When a work clamp is released, a coil spring on its M10 bolt must push the clamp arm outward, and this piece stands between the two. The spring is 13.2 mm outside and 10.6 mm inside and presses with up to 60 N. The arm is hollow there: an arch of 8.8 mm inside radius about its rocking axis, 25.7 mm wide at the crown, which is round for about 81° and then runs straight on, at a tangent, into the arm's two spreading legs, with a window 18 mm wide at most, through which the bolt passes. The arm rocks from −10° to 32° on the piece, which itself stays square to the bolt and slides along it. Dusty workshop, no grease; 5,000 a year, two per jig.

The arm must rock on this piece while the spring sees a flat seat, so one side is round and the other flat. Loads are small and the shape is odd, which suits a moulding. I use glass-filled nylon, as it keeps its shape under a spring that never rests.

Two cheeks, 3.8 mm thick, have round tops of 8.8 mm radius and fit the arm's hollow about its own axis, so rocking does not change the spring's length. They stand 17 mm apart and bear on the arm beside its window, which leaves the bolt free between them.

A 3 mm base joins them, 24.6 × 17.6 mm. It takes the whole end of the spring and leaves over 0.5 mm to the arm's side walls. The 10.3 mm hole slides on the bolt and, being only 3 mm deep, keeps the piece square to within about 5°. That does no harm, as the cheeks turn about the arm's own axis. All faces draw from one parting line between base and cheeks.

The part in OpenSCAD (millimetres):

```openscad
// Lifter.

$fn = 96;

DRAFT = 1.5;
SIDES = [-1, 1];
BOLT_D = 10;
ROCKER_R = 12;
ARM_W = 35;
ARM_WALL = 3.2;
LIFTER_BACK = 6;

r = ROCKER_R - ARM_WALL;
eps = 0.01;

module cheeks() {
    size = [3.8, 2 * r + 4];
    h = r + 4;
    inset = h * tan(1);

    for (s = SIDES)
        translate([s * 10.4, 0, -3])
            linear_extrude(height = h,
                           scale = [1 - 2 * inset / size[0], 1 - 2 * inset / size[1]])
                square(size, center = true);
}

module outline() {
    rotate([90, 0, 90])
        linear_extrude(height = 2 * ARM_W, center = true)
            union() {
                circle(r = r);
                translate([-r, -r]) square([2 * r, r]);
            }
}

module back() {
    corner_r = 0.5;
    h = LIFTER_BACK - 3;

    // drafted block, narrowing downwards
    hull()
        for (x = SIDES, y = SIDES)
            translate([x * (24.6 / 2 - corner_r), y * (r - corner_r), -LIFTER_BACK])
                cylinder(h = h, r1 = corner_r - h * tan(DRAFT), r2 = corner_r);
}

difference() {
    union() {
        intersection() {
            cheeks();
            outline();
        }
        back();
    }
    // bolt hole
    translate([0, 0, -LIFTER_BACK - eps])
        cylinder(h = LIFTER_BACK - 3 + 2 * eps, d = BOLT_D + 0.3);
}
```
